The spindle of a rover's core drill has to turn the bit, pass on hammer blows and let go of the bit on command. Take its rear thrust shoulder as datum, positive toward the bit. Behind it runs a bush of 17.1 mm bore, then a gear of 17.05 mm bore from -11 to -19 with its hub to -26, held by an M4 set screw. Ahead, a 34 mm hammer with a 21 mm bore strikes at 28.5. A chuck sleeve slides on the nose from 54 to 83.5, with a 20.2 mm bore as far as 78.5 and a 22.4 mm relief ahead of it; the bore keeps the locking balls in, and the relief frees them when the sleeve is drawn back 4.5 mm. A nose bush of 20.08 mm bore sits from 83.5 to 88. The bit's shank is 13.94 mm across and fills 70 to 92, where its 18 mm shoulder takes the blows from the nose's face. Two 4 mm balls lock it at 76 and a 4 mm headed pin drives it at 81. A 7 mm key shaft passes through the middle; its 9.6 mm collar reaches to -15.8, and the 10.5 mm hub that drives it reaches in from behind to -21. Peak torque is 5 N m. One a year.

Hammer blows, locking balls and two plain bearings all call for hard surfaces, so this is stainless 420, turned, hardened and then ground, with 0.2 mm left on the fitted diameters.

The rear journal is 17 mm and the front 20 mm, and the step between them is the thrust shoulder. A collar 26 mm across and 4 mm thick takes the blows. An 8 mm bore clears the key, opened to 11 mm at the back for its collar and hub.

The socket is 14 mm, which leaves a 3 mm wall. The ball holes are drilled from outside and stop at their points, so each mouth is too narrow for a ball to fall into the empty socket. The pin's hole has a 6.2 mm counterbore that sinks its head below the journal. Torque gives only about 6 MPa at the rear journal.

The model, in CadQuery:

```python
"""Spindle. z runs toward the bit, and the thrust shoulder lies at z = 143. The hammer strikes its collar. Its nose takes the bit's shank one way only, by a drive pin, and two balls lock it there; the holes' points keep them from falling in."""

import math
import cadquery as cq

X = cq.Vector(1, 0, 0)
CARRIAGE_FRONT = 141
SET_SCREW = (4, 5)
GEAR_Z = 124
GEAR_HUB_L = 7
SPINDLE_D = 17
NOSE_D = 20
ANVIL_D = 26
ANVIL_T = 4
HAMMER_L = 22
HAMMER_GAP = 6.5
BALL_D, BALL_R, BALL_AT, DRIVE_PIN, DRIVE_PIN_AT, KEYWAY_FLOOR = 4, 8, 6, (4, 3.8), 11, 4.8  # BALL_AT and DRIVE_PIN_AT from the shank's end, BALL_R and KEYWAY_FLOOR from the axis
DRIVE_PIN_SINK = 6.2
BIT_L = 92
BIT_TIP = 305
SHANK_D = 14
SHANK_L = 22
KEY_BORE = 8
GRINDING = 0.2


def half_section(*rows):
    """Half the section of a round piece about Z; each corner is (diameter, z) or (diameter, z, chamfer)."""
    spots, line = [cq.Vector(r[0] / 2, r[1]) for r in rows], []
    for k, (row, p) in enumerate(zip(rows, spots)):
        if row[2:]:
            line += [p + (q - p).normalized() * row[2] for q in (spots[k - 1], spots[(k + 1) % len(rows)])]
        else:
            line.append(p)
    return cq.Workplane("XZ").polyline([(v.x, v.y) for v in line]).close()


def rod(start, along, d, length):
    return cq.Workplane(cq.Plane(origin=start, normal=along)).circle(d / 2).extrude(length)


ANVIL = CARRIAGE_FRONT + 2 + HAMMER_L + HAMMER_GAP
SHANK_END = BIT_TIP - BIT_L
GEAR_SCREW_Z = GEAR_Z - GEAR_HUB_L / 2
DIMPLE_R = SPINDLE_D / 2 - 1.5
KEY_SEAT = GEAR_Z - GEAR_HUB_L + 0.5
NOSE = SHANK_END + SHANK_L
BALL_Z = SHANK_END + BALL_AT
DRILL_POINT = math.tan(math.radians(31))  # the depth of a twist drill's point, for each mm of its radius


def pointed_holes(body, r, z, d):
    """Two drilled holes that face each other along y, with their points at that radius."""
    rim = r + d / 2 * DRILL_POINT
    drill = (
        cq.Workplane("XY", origin=(0, 0, z))
        .polyline([(0, r), (d / 2, rim), (d / 2, rim + 6), (0, rim + 6)])
        .close()
        .revolve(360, (0, 0, 0), (0, 1, 0))
    )
    return body.cut(drill).cut(drill.rotate((0, 0, 0), (0, 0, 1), 180))


BALL_HOLE = (BALL_R - 2.2, BALL_D + 0.1)
DRIVE_PIN_SEAT = (KEYWAY_FLOOR + 0.1 + DRIVE_PIN[1], 0, SHANK_END + DRIVE_PIN_AT)
finished = True

back, shoulder, floor, spare = GEAR_Z - GEAR_HUB_L, CARRIAGE_FRONT + 2, SHANK_END - 0.5, GRINDING * (not finished)
d, nose, socket = SPINDLE_D + spare, NOSE_D + spare, SHANK_D - spare
result = half_section(
    (11, back), (d, back, 0.6), (d, shoulder), (NOSE_D, shoulder), (NOSE_D, ANVIL), (ANVIL_D, ANVIL, 0.3), (ANVIL_D, ANVIL + ANVIL_T, 0.3), (nose, ANVIL + ANVIL_T), (nose, NOSE, 0.6),
    (socket, NOSE, 1), (socket, floor), (KEY_BORE, floor), (KEY_BORE, KEY_SEAT + 10), (11, KEY_SEAT + 10),
).revolve(360, (0, 0, 0), (0, 1, 0))
if finished:
    result = (
        pointed_holes(result, BALL_HOLE[0], BALL_Z, BALL_HOLE[1])
        .cut(rod(DRIVE_PIN_SEAT, -X, *DRIVE_PIN))
        .cut(rod(DRIVE_PIN_SEAT, X, DRIVE_PIN_SINK, NOSE_D))
        .cut(rod((DIMPLE_R, 0, GEAR_SCREW_Z), X, SET_SCREW[0] + 0.1, SPINDLE_D))
    )
```
